A soft plastic radome, 750 mm across with a 2.5 mm wall, needs a stiff rim. The wall turns in at the bottom to a flat flange with a 701 mm opening. The rim goes under that flange, on 0.8 mm of sealing tape, and is held by 4 mm blind rivets at radius 357 mm.

Heights are from the deck's top:
- An aluminium ring on the deck, 698 mm outside and 20 mm high, must centre the rim as the radome is lowered.
- A foam seal, 9.5 mm high, lies between radius 361.5 and 371.5 mm. It must be pressed to 6.5 mm.
- Six metal stops, every 60°, support the rim 2 mm below the deck's top, between radius 371.5 and 377 mm.
- Six latch brackets are riveted through the flange at the same angles, two rivets each, 20 mm apart. Each pulls down with 160 N.

Rain must not run into the seal. Range -40 to +55 °C; 40 a year. Nothing may pass the radome's outside.

One angle section does all of this: its flat leg presses the seal, and its upright leg stands on the stops and sheds rain past the seal. Rolling it from 6063-T6 angle needs no special tool at 40 a year. The butt is welded and dressed flat; the hoop is then drilled, bored and chamfered on the router, and powder-coated.

The section is 25 × 10 × 1.5 mm. The skirt's lower edge rests 2 mm below the deck's top, so the flat leg's underside lies 10 - 1.5 - 2 = 6.5 mm above it, as the seal needs. Metal sets that height, however hard the latches pull.

The bore is 700 mm, which leaves 1 mm all round the deck's ring. Both are aluminium, so the play stays in heat and frost. A 1 mm chamfer leads it on.

There are 36 holes of 4.2 mm: twelve for the brackets, and one every 12° between them, so that the soft flange is held closely all round.

The model, in OpenSCAD:

```openscad
// Radome hoop.
// A rolled angle, riveted under the radome's flange: it holds the rim to size, and is the seal's land.
// Origin at the skirt's lower edge.

$fn = 96;
eps = 0.01;

RIM_RING_D = 698;
RADOME_D = 750;
HOOP_H = 10;
HOOP_T = 1.5;
HOOP_PLAY = 1;  // on the rim ring, the same in heat and cold
HOOP_LEAD = 1;  // the lead-in
HOOP_BORE = RIM_RING_D + 2 * HOOP_PLAY;
RIVET_HOLE = 4.2;
RIVET_R = 357;
RIVET_STEP = 12;
LATCH_STEP = 60;
BACKING_RIVET_Y = 10;

module backing_rivets() {
    for (a = [0 : LATCH_STEP : 359], y = [-BACKING_RIVET_Y, BACKING_RIVET_Y])
        rotate([0, 0, a]) translate([RIVET_R, y, 0]) children();
}

module hoop_rivets() {
    for (a = [0 : RIVET_STEP : 359])
        if (a % LATCH_STEP != 0)
            rotate([0, 0, a]) translate([RIVET_R, 0, 0]) children();
}

module rivet_hole() {
    translate([0, 0, -eps]) cylinder(d = RIVET_HOLE, h = HOOP_T + 2 * eps);
}

module radome_hoop() {
    r = RADOME_D / 2;
    inside = HOOP_BORE / 2;
    land = HOOP_H - HOOP_T;

    difference() {
        rotate_extrude($fn = 720)
            polygon([
                [r - HOOP_T, 0],
                [r, 0],
                [r, HOOP_H],
                [inside, HOOP_H],
                [inside, land + HOOP_LEAD],
                [inside + HOOP_LEAD, land],
                [r - HOOP_T, land]
            ]);
        translate([0, 0, land]) {
            backing_rivets() rivet_hole();
            hoop_rivets() rivet_hole();
        }
    }
}

radome_hoop();
```
